- Datum: the centre of a 23.8 mm bearing ball; lever side +Z.
- Job: join ball and lever, turning and tilting with the ball.
- Ball: hardened, 15.9 mm wide, bore 12.7 mm (H5) with 0.4 mm chamfers. It must not slip either way.
- Race round the ball: its 21.2 mm throat lies at Z = 5.5. Tilt at least 20° every way.
- Housing's face: Z = 6.35.
- Lever: 10 mm thick, 1/2 in hole with edges broken 0.5 mm, then a 2.5 mm washer and an 11 mm nut, 1/2-20 UNF. A spanner must hold the stud from this side.
- A panel stands at Z = -13, also at full tilt.
- Loads at the datum: 7.5 kN sideways once, 2.5 kN sideways reversing, 2.9 kN along Z.
- Outdoors; 20,000 a year.

The panel leaves no room for a nut behind the ball, so the tail is riveted: 13.9 mm across, 0.8 high, dished so that it spreads easily. On the lever side a 14.5 mm collar stops the ball and still allows 25.2 degrees of tilt.

Cold heading suits this stepped shape, and the thread is rolled. The steel is 23MnB4, zinc plated and hardened to about 34 HRC except at the tail, which must flow.

With a tight nut, bending peaks under the hexagon, at Z = 19.5, on 11.82 mm: 7.5 kN gives 900 MPa, without the nut's preload, against a yield near 940. Hence the R1 fillet; a slack nut would overload the thread. The hexagon is 15.8 mm across flats for a 5/8 in spanner.

The ground journal, 12.716 mm, is at most 0.016 tight, as the ball is hard. An R0.3 fillet at the collar stays inside the ball's chamfer. The stud ends at 45.5 mm, which covers lever, washer and nut.

The part in OpenSCAD (millimetres):

```openscad
// Stud. As riveted: head, journal, collar, hexagon and thread follow each other along Z.

$fn = 96;
eps = 0.01;

THREAD_D = 12.7;  // 1/2-20 UNF-2A
PITCH = 1.27;
THREAD_ALLOWANCE = 0.05;  // the thread is made so much under size: class 2A, with room for the zinc
TIP_CHAMFER = 0.9;
BALL_W = 15.9;
BALL_BORE = 12.7;
BALL_CHAMFER = 0.4;
STUD_END = 45.5;
STUD_THREAD = 24;  // the thread runs out behind the hexagon
HEX_AF = 15.8;  // for a 5/8 in spanner
HEX_FROM = 15.3;
HEX_TO = 19.5;
RIVET_D = 13.9;
RIVET_H = 0.8;
RIVET_R = 0.3;
DISH_D = 8.6;
DISH_DEPTH = 0.8;
COLLAR_D = 14.5;
COLLAR_R = 0.3;  // the ball is pressed up to the collar, and its chamfer clears the fillet
STUD_PRESS = 0.016;  // of the bare journal in the bare bore, on diameter and at most: light, as the ball is hard
ROOT_R = 1;  // under the hexagon, where the stud bends most; it clears the deburred edge of a 1/2 in hole
JOURNAL_D = BALL_BORE + STUD_PRESS;
CREST_D = THREAD_D - THREAD_ALLOWANCE;
ROLLING_D = CREST_D - 0.65 * PITCH;  // the stud's shank before its thread is rolled

flat = BALL_W / 2;
journal = JOURNAL_D / 2;
crest = THREAD_D / 2;
shank = ROLLING_D / 2;
top = -flat - RIVET_H;
thread = STUD_END - STUD_THREAD;

// Points of an arc about c, from angle a0 to a1.
function arc(c, r, a0, a1, steps = 16) =
    [for (i = [0:steps]) let (a = a0 + (a1 - a0) * i / steps) c + r * [cos(a), sin(a)]];

// A hexagon on the Z axis, its corners chamfered at 30 degrees.
module hexagon(across_flats, z0, z1) {
    face = 0.49 * across_flats;
    rim = 0.6 * across_flats;
    drop = (rim - face) * tan(30);
    intersection() {
        translate([0, 0, z0 - eps])
            cylinder(d = across_flats / cos(30), h = z1 - z0 + 2 * eps, $fn = 6);
        rotate_extrude()
            polygon([[0, z0], [face, z0], [rim, z0 + drop], [rim, z1 - drop], [face, z1], [0, z1]]);
    }
}

module stud() {
    rotate_extrude()
        polygon(concat(
            [[0, top + DISH_DEPTH], [DISH_D / 2, top]],
            arc([RIVET_D / 2 - RIVET_R, top + RIVET_R], RIVET_R, -90, 0),
            [[RIVET_D / 2, -flat], [journal + BALL_CHAMFER, -flat], [journal, BALL_CHAMFER - flat]],
            arc([journal + COLLAR_R, flat - COLLAR_R], COLLAR_R, 180, 90),
            [[COLLAR_D / 2, flat], [COLLAR_D / 2, HEX_TO]],
            arc([shank + ROOT_R, HEX_TO + ROOT_R], ROOT_R, 270, 180),
            [[shank, thread], [crest, thread], [crest, STUD_END - TIP_CHAMFER],
             [crest - TIP_CHAMFER, STUD_END], [0, STUD_END]]
        ));
}

union() {
    stud();
    hexagon(HEX_AF, HEX_FROM, HEX_TO);
}
```
